Pruning shears are held shut in the pocket by this piece, which the thumb swings in and out. From the blade's pivot as origin, jaws along +y, it turns on a 5 mm journal at (-14.5, -24.5) and lies on the face of a 4 mm plate. A disc spring 10 mm across presses on it with 180 N. The blade's heel, a 1.2 mm round centred on (-14.3, -1.0), bears down on it with 50 N; squeezing the handles lifts the heel 0.7 mm. Inward travel ends at a 7 mm pin at (-9.4, -13.4), and outward travel at a handle wall 16 degrees away. The thumb works from the plate's far side, past an edge that runs from (-13, -5) to (-19.8, -15). Yearly need is 200,000, for outdoor use.

The heel sits almost straight ahead of the journal, so the latch can work as a strut: the 50 N points at the journal and hardly turns the latch. Its end stands 22.35 mm from the journal's centre, where the heel rests.

A tooth 0.4 mm high keeps the heel from slipping off. Squeezing lifts the heel 0.7 mm, which leaves about 0.3 mm to pass. The nose reaches some 4 mm behind the heel, and 16 degrees of swing moves it about 6 mm, enough to free the blade.

The piece is 2 mm C45, pierced, trimmed and bent in a progressive die, then hardened and zinc plated. The tab is bent with a 3 mm inside radius, passes the plate's edge with about 3 mm to spare, and stands 6 mm beyond the far face for the thumb. The eye, of 5.2 mm radius, carries the whole rim of the disc spring.

The model, in FreeCAD:

```python
"""Latch. Its underside is z = 0."""

from math import cos, radians, sin, tan

import FreeCAD as App
import Part
from FreeCAD import Vector

LATCH_T = 2
SCREW_AT = (-14.5, -24.5)
BUSH_D = 5
BUSH_PLAY = 0.1
LATCH_REACH, TOOTH_H, LATCH_EYE_R, LATCH_EYE = 22.35, 0.4, 5.2, (170, 270, 25)  # the eye carries the disc spring's rim
LATCH_RIGHT = [(-13.1, -15, 3), (-12.8, -12, 6), (-11.3, -6.5, 8)]
LATCH_NOSE = [(TOOTH_H, 79.5, 0.8), (TOOTH_H, 85.5, 1.5), (0, 88, 1.3)]  # height over the reach, angle about the screw, corner radius
TAB_X, TAB_FRONT, TAB_REAR, TAB_R, TAB_DROP, TAB_CORNER = -16.5, -2.3, -9, 3, 7, 2
LATCH_LEFT = [(TAB_X, TAB_FRONT, 0), (TAB_X, TAB_REAR, 0), (-15.2, TAB_REAR, 0.6), (-18.8, -14, 3)]  # ends at the shoulder that meets the handle's wall


def polar(centre, radius, angle):
    return centre[0] + radius * cos(radians(angle)), centre[1] + radius * sin(radians(angle))


def round_corners(start, corners, end):
    """Edges from start to end past the corners, each rounded to its radius."""
    points = [Vector(x, y, 0) for x, y, _ in corners] + [end]
    edges = []
    for (_, _, radius), corner, following in zip(corners, points, points[1:]):
        if radius:
            back = (start - corner).normalize()
            ahead = (following - corner).normalize()
            inward = (back + ahead).normalize()
            half = back.getAngle(ahead) / 2
            setback = radius / tan(half)
            first, last = corner + back * setback, corner + ahead * setback
            middle = corner + inward * (radius / sin(half) - radius)
            edges.append(Part.LineSegment(start, first).toShape())
            edges.append(Part.Arc(first, middle, last).toShape())
            start = last
        else:
            edges.append(Part.LineSegment(start, corner).toShape())
            start = corner
    edges.append(Part.LineSegment(start, end).toShape())
    return edges


def latch_outline():
    """The latch up to the bend of its tab."""
    eye = [Vector(*polar(SCREW_AT, LATCH_EYE_R, angle), 0) for angle in LATCH_EYE]
    nose = [(*polar(SCREW_AT, LATCH_REACH + high, angle), radius) for high, angle, radius in LATCH_NOSE]
    corners = LATCH_RIGHT + nose + LATCH_LEFT
    edges = [Part.Arc(*eye).toShape()] + round_corners(eye[2], corners, eye[0])
    return Part.Face(Part.Wire(edges))


def tab_point(x, z):
    return Vector(TAB_X + x, TAB_FRONT, z)


bend = (0, -TAB_R)
outer = Part.Arc(
    tab_point(0, LATCH_T),
    tab_point(*polar(bend, TAB_R + LATCH_T, 135)),
    tab_point(-TAB_R - LATCH_T, -TAB_R),
).toShape()
leg = Part.makePolygon([
    tab_point(-TAB_R - LATCH_T, -TAB_R),
    tab_point(-TAB_R - LATCH_T, -TAB_R - TAB_DROP),
    tab_point(-TAB_R, -TAB_R - TAB_DROP),
    tab_point(-TAB_R, -TAB_R),
])
inner = Part.Arc(
    tab_point(-TAB_R, -TAB_R),
    tab_point(*polar(bend, TAB_R, 135)),
    tab_point(0, 0),
).toShape()
root = Part.LineSegment(tab_point(0, 0), tab_point(0, LATCH_T)).toShape()
profile = Part.Face(Part.Wire([outer, *leg.Edges, inner, root]))
tab = profile.extrude(Vector(0, TAB_REAR - TAB_FRONT, 0))
tab_corners = [
    edge for edge in tab.Edges
    if edge.BoundBox.ZMax < -TAB_R - TAB_DROP + 0.01 and edge.BoundBox.YLength < 0.01
]
tab = tab.makeFillet(TAB_CORNER, tab_corners)

screw_hole = Part.makeCylinder((BUSH_D + BUSH_PLAY) / 2, LATCH_T, Vector(*SCREW_AT, 0))

latch = latch_outline().extrude(Vector(0, 0, LATCH_T)).fuse(tab).cut(screw_hole).removeSplitter()

result = latch
Part.show(result)
```
